A drone's camera sits between two side plates 29 mm apart; when the camera is only 19 mm wide, this piece fills the left-hand gap, and it must stay in place while the camera is out. From the camera's pivot, x rearward and y up, the 2 mm side plate has a slot 2.8 mm wide with its end centres at (-10, 6) and (-3, 6). An M2 screw passes at the pivot and another 6.5 mm from it, anywhere from 213 to 268 degrees, and a metal bow closes the space above and ahead, roughly along (3, 11.5), (-10, 14.5), (-15.5, 7.5) and (-18, -0.5). Yearly need: 500.

Half the difference, less a little play, gives the thickness: (29 - 19 - 0.2) / 2 = 4.9 mm. The camera's screws squeeze the piece between camera and plate, so I want a material that grips and damps. TPU does both, and it moulds in a simple two-plate tool with 1 degree of draft.

To hang on its own it has a tab that fills the plate's 2 mm depth. The tab is 2.4 mm wide, loose in the slot, and four small ribs bring it to 3.1 mm. Each rib is squeezed by 0.15 mm, which holds the piece yet lets a thumb press it in. Chamfers on the ribs' ends start them.

A 2.2 mm hole and a curved slot of 2.6 mm let both M2 screws pass freely. The outline stays just inside the bow.

CAD program (FreeCAD, mm):

```python
"""Left insert. A spacer that hangs in the side plate by its tab. The camera's screws pass freely through it and clamp it between camera and side plate.
The camera's pivot is at (-77, 31.5) here; z = 0 is the side plate's inner face, and the tab points to +z."""

import FreeCAD as App
import Part
from FreeCAD import Vector
from math import cos, radians, sin, tan

DRAFT = 1
M2_CLEAR = 2.2
PLATE_T = 2
CAMERA_GAP, MICRO_CAMERA = 29, 19
TAB_SLOT, TAB_SLOT_W = ((-87, 37.5), (-80, 37.5)), 2.8
TAB_PLAY, TAB_RIB, TAB_GRIP, TAB_LEAD = 0.4, 1, 0.3, 0.4  # the insert's tab holds by four soft ribs, and goes in with about 30 N
PIVOT, ARC_R, ARC_W, ARC_FROM, TILT = (-77, 31.5), 6.5, 2.6, 213, 55  # 19 mm camera
CAMERA_PLAY = 0.2
INSERT_T = (CAMERA_GAP - MICRO_CAMERA - CAMERA_PLAY) / 2
INSERT_OUTLINE = [(-7, 13, 2), (-13.5, 7, 3), (-10, -5, 8), (-2, -11, 5), (5, -7, 4), (5, 3.5, 3), (-1, 6, 1), (-1, 11, 1.5)]  # from the pivot


def rounded(corners, inset, z):
    """A wire at height z through counterclockwise corners (x, y, radius), moved inwards by inset."""
    arcs = []
    for before, corner, after in zip(corners[-1:] + corners[:-1], corners, corners[1:] + corners[:1]):
        x, y, r = corner
        p = Vector(x, y, z)
        u = (p - Vector(before[0], before[1], z)).normalize()
        v = (Vector(after[0], after[1], z) - p).normalize()
        side = 1 if u.cross(v).z > 0 else -1  # -1 at an inward corner
        centre = p + (v - u).normalize() * (r / cos(u.getAngle(v) / 2))
        reach = side * (r - side * inset)
        n1, n2 = Vector(u.y, -u.x, 0), Vector(v.y, -v.x, 0)
        middle = (n1 + n2).normalize()
        arcs.append((centre + n1 * reach, centre + middle * reach, centre + n2 * reach))
    edges = []
    for arc, following in zip(arcs, arcs[1:] + arcs[:1]):
        edges.append(Part.Arc(*arc).toShape())
        edges.append(Part.LineSegment(arc[2], following[0]).toShape())
    return Part.Wire(edges)


def arc_slot(centre, radius, start, span, width, z):
    """The wire of a slot along an arc, at height z."""
    def at(r, angle):
        return Vector(centre[0] + r * cos(radians(angle)), centre[1] + r * sin(radians(angle)), z)

    def cap(angle, way):
        a = radians(angle)
        return at(radius, angle) + Vector(-sin(a), cos(a), 0) * (way * width / 2)

    inner, outer = radius - width / 2, radius + width / 2
    end, middle = start + span, start + span / 2
    return Part.Wire([
        Part.Arc(at(outer, start), at(outer, middle), at(outer, end)).toShape(),
        Part.Arc(at(outer, end), cap(end, 1), at(inner, end)).toShape(),
        Part.Arc(at(inner, end), at(inner, middle), at(inner, start)).toShape(),
        Part.Arc(at(inner, start), cap(start, -1), at(outer, start)).toShape(),
    ])


def slot(ends, width):
    a, b = [Vector(x, y, 0) for x, y in ends]
    along = (b - a).normalize() * (width / 2)
    side = Vector(-along.y, along.x, 0)
    return Part.Face(Part.Wire([
        Part.LineSegment(a - side, b - side).toShape(),
        Part.Arc(b - side, b + along, b + side).toShape(),
        Part.LineSegment(b + side, a + side).toShape(),
        Part.Arc(a + side, a - along, a - side).toShape(),
    ]))


rib_y = (TAB_SLOT_W + TAB_GRIP - TAB_RIB) / 2
inset = INSERT_T * tan(radians(DRAFT))

# the body narrows and its arc slot widens towards the camera
spacer = Part.makeLoft([rounded(INSERT_OUTLINE, 0, 0), rounded(INSERT_OUTLINE, inset, -INSERT_T)], True, True)
spacer.translate(Vector(PIVOT[0], PIVOT[1], 0))
spacer = spacer.cut(Part.makeLoft([
    arc_slot(PIVOT, ARC_R, ARC_FROM, TILT, ARC_W, 0),
    arc_slot(PIVOT, ARC_R, ARC_FROM, TILT, ARC_W + 2 * inset, -INSERT_T),
], True, True))

ribs = []
for x, y in TAB_SLOT:
    for side in (-1, 1):
        rib = Part.makeCylinder(TAB_RIB / 2, PLATE_T, Vector(x, y + side * rib_y, 0))
        top = [e for e in rib.Edges if e.CenterOfMass.z > PLATE_T - 0.01]
        ribs.append(rib.makeChamfer(TAB_LEAD, top))
tab = slot(TAB_SLOT, TAB_SLOT_W - TAB_PLAY).extrude(Vector(0, 0, PLATE_T))
spacer = spacer.multiFuse(ribs + [tab])

spacer = spacer.cut(Part.makeCylinder(M2_CLEAR / 2, INSERT_T + 2, Vector(PIVOT[0], PIVOT[1], -INSERT_T - 1)))

result = spacer.removeSplitter()
Part.show(result)
```
